Laid on mountant over a specimen, this part protects it and forms the first optical surface under a microscope. Coverslipping machines hold it in a magazine set for 24 x 55 mm, within 0.2 mm, and it lies on a slide of 26 x 76 mm. The objectives are corrected for 0.17 mm of cover and mountant together, at the refractive index of 1.5255 in ISO 8255-1. It meets water, ethanol and xylene, is stored face to face with others in room air, is pinched at a corner with up to 1 N, and is thrown away after one use. The yearly need is 11.8 million: 59 in each of 200,000 packs.

At 11.8 million single-use pieces a year, grinding or polishing each one is out of the question. Down-drawn sheet already has smooth faces, so it only needs scribing, breaking and washing. Scribed lines run straight, hence a plain 55 x 24 mm rectangle with square corners and edges left as cut.

The thickness is 0.145 mm, the middle of ISO thickness No. 1 (0.13 to 0.16 mm). It leaves 0.025 mm of the 0.17 mm for mountant, and the thickest sheet still leaves 0.01 mm. A 1 N pinch presses through the sheet and does not bend it.

The glass is an optical borosilicate sheet with an index of 1.5255, as required. It is colourless, withstands the three liquids and weathers less than soda-lime glass when stored face to face. Borosilicate glass 3.3 would do all that too, but its index of about 1.47 misses the required 1.5255 by about 0.055.

The model, in build123d:

```python
"""Cover glass. Lying flat, with its origin in the middle of a long edge."""

from build123d import *

GLASS_L, GLASS_W = 55, 24
GLASS_T = 0.145  # optical borosilicate sheet, refractive index 1.5255

with BuildPart() as glass:
    with BuildSketch():
        Rectangle(GLASS_L, GLASS_W, align=(Align.CENTER, Align.MIN))
    extrude(amount=GLASS_T)

result = glass.part
```
